Four empty units at the foot of a 19-inch rack have to be closed off. Behind them, 44 mm from the rails' front face, stands a power supply that nobody should touch or push against.

The rails follow IEC 60297: M5 threads in two columns 465 mm apart, at 6.35, 22.225 and 38.1 mm above the foot of every 44.45 mm unit. Another front plate starts directly above, so ours must stay inside its own four units. Somebody may lean a hand on the middle, say 100 N. It is seen whenever the rack door is open. Dry indoor air; 40 a year.

Since the standard sets the width at 482.6 mm, I only choose height, thickness and which threads to use. A height of 177 mm leaves 0.4 mm to each unit line, so plates above and below never bind.

I cut it from 3 mm 5052 aluminium by laser and powder coat it black; nothing needs bending. Taken as a beam 465 mm long, it gives 100 × 465³/(48 × 70000 × 398) = 7.5 mm under the hand, well short of the supply 44 mm behind. The stress is 44 MPa.

Four 5.5 mm holes take M5 screws, at 38.1 and 139.7 mm above the foot. Both heights fall on rail threads, and they lie evenly about the middle, so the plate fits either way up.

The part in build123d (millimetres):

```python
"""Blank panel."""

from functools import cache
from build123d import *

CLEAR = {3: 3.4, 4: 4.5, 5: 5.5, 6: 6.6, 8: 9}  # clearance holes
UNIT = 44.45
RACK_W = 482.6
RACK_HOLES = 465
RACK_PANEL_T = 3
PANEL_HOLES = {1: (6.35,), 2: (6.35, 82.55), 4: (38.1, 139.7)}
GROMMET_AT, GROMMET_HOLE = (-119, 90), 35
METERS_AT, METER_HOLE = ((-53, 42), (53, 42)), (45, 22.2)  # 1/32 DIN
ADD, CUT = Mode.ADD, Mode.SUBTRACT
HERE = Location()
BOTH = (-1, 1)


def outline(points, plane=Plane.XY):
    """A sketch through (u, v) corners; (u, v, r) is rounded, and (u, v, -c) chamfered."""
    with BuildSketch(plane) as sketch:
        Polygon(*[point[:2] for point in points], align=None)
        for u, v, *size in points:
            if size and size[0]:
                (fillet if size[0] > 0 else chamfer)(sketch.vertices().sort_by_distance((u, v, 0))[0], abs(size[0]))
    return sketch.sketch


def oblong(u0, u1, v0, v1, r=0):
    return [(u0, v0, r), (u1, v0, r), (u1, v1, r), (u0, v1, r)]


def prism(points, start, end, plane=Plane.XY, mode=ADD):
    extrude(outline(points, plane.offset(start)), amount=end - start, dir=plane.z_dir, mode=mode)


def block(x0, x1, y0, y1, z0, z1, r=0, mode=ADD):
    prism(oblong(x0, x1, y0, y1, r), z0, z1, mode=mode)


def boxes(x, y, z0, z1, places, mode=ADD):
    with Locations(*places), Locations((0, 0, (z0 + z1) / 2)):
        Box(x, y, z1 - z0, mode=mode)


def rod(d, z0, z1, places=(HERE,), mode=ADD):
    with Locations(*places), Locations((0, 0, (z0 + z1) / 2)):
        Cylinder(d / 2, z1 - z0, mode=mode)


def bore(d, z0, z1, places=(HERE,)):
    rod(d, z0, z1, places, CUT)


def rack_holes(units):
    return [(i * RACK_HOLES / 2, y) for i in BOTH for y in PANEL_HOLES[units]]


def rack_front(units):
    block(-RACK_W / 2, RACK_W / 2, 0.4, units * UNIT - 0.4, 0, RACK_PANEL_T)
    bore(CLEAR[5], 0, RACK_PANEL_T, rack_holes(units))


@cache
def make_rack_panel(units, grommet=False, meters=False):
    with BuildPart() as panel:
        rack_front(units)
        if grommet:
            bore(GROMMET_HOLE, 0, RACK_PANEL_T, [GROMMET_AT])
        if meters:
            boxes(*METER_HOLE, 0, RACK_PANEL_T, METERS_AT, CUT)
    return panel.part


result = make_rack_panel(4)
```
